Two battery packs stand side by side on a drone's tray, and one of these parts at each end keeps them from sliding lengthwise. Straps hold them down.
- The pair is 112 mm wide and weighs 5 kg. The packs' edges are rounded by 4 mm, and they stand on 2 mm of foam.
- Packs are changed in the field by lifting them over the part. The hub leaves 24 mm above them, but only 18 mm under its arming button, which the edge of one pack passes on its way out.
- Tray: 2.5 mm sheet. At some ends it has slots 21 mm wide at 31 mm pitch, so the part can rest only on the 10 mm bars between them. The two bars to use are 62 mm apart.
- Fixing by M3 screws through the tray.
- Load: 50 N from the packs (1 g).
- 400 a year, with no tooling.

With no tooling and 400 a year, printing in nylon powder fits. PA12 is also tough, and kind to the packs' soft skins.

The part is a low wall, 72 mm long and 3 mm thick, on two feet 62 mm apart. Each foot is 10 mm wide, the same as a bar of the tray, and has a 3.4 mm hole for its screw, 7.5 mm behind the packs.

Height is a compromise. The packs' rounded edges touch nothing below about 6 mm, and lifting room ends at 18 mm, under the arming button. At 14 mm the wall has a good face to push on, and a pack still clears it easily. The top edge is chamfered by 1.5 mm on the packs' side to guide them in.

If 50 N act near the top, 8.5 mm above the feet, and only the 20 mm of wall over the feet resist, the bending is 425 N mm over 30 mm³, or 14 MPa. A 1.5 mm fillet eases that corner.

The part in CadQuery (millimetres):

```python
"""Pack stop. The packs lie against its face at y = 0, and are lifted over it."""

import cadquery as cq

CLEAR = {3: 3.4, 4: 4.5, 5: 5.5}
TRAY_SLOT_X = [20, 51, 82, 113]
PACK_STOP_H = 14
PACK_STOP_T = 3
PACK_STOP_FOOT = (10, 12, 4)
PACK_STOP_SCREW = 7.5
PACK_STOP_FEET = TRAY_SLOT_X[2] - TRAY_SLOT_X[0]

wall = (
    cq.Workplane("YZ")
    .polyline([(0, 0), (PACK_STOP_T, 0), (PACK_STOP_T, PACK_STOP_H), (1.5, PACK_STOP_H), (0, PACK_STOP_H - 1.5)])
    .close()
    .extrude((PACK_STOP_FEET + PACK_STOP_FOOT[0]) / 2, both=True)
)
feet = (
    cq.Workplane("XY")
    .rarray(PACK_STOP_FEET, 1, 2, 1)
    .box(*PACK_STOP_FOOT, centered=(True, False, False))
)
holes = (
    cq.Workplane("XY")
    .center(0, PACK_STOP_SCREW)
    .rarray(PACK_STOP_FEET, 1, 2, 1)
    .circle(CLEAR[3] / 2)
    .extrude(PACK_STOP_FOOT[2])
)

stop = (
    wall.union(feet)
    .edges("|X")
    .edges(
        cq.selectors.BoxSelector(
            (-PACK_STOP_FEET, PACK_STOP_T - 0.1, PACK_STOP_FOOT[2] - 0.1),
            (PACK_STOP_FEET, PACK_STOP_T + 0.1, PACK_STOP_FOOT[2] + 0.1),
        )
    )
    .fillet(1.5)
    .cut(holes)
)

result = stop
```
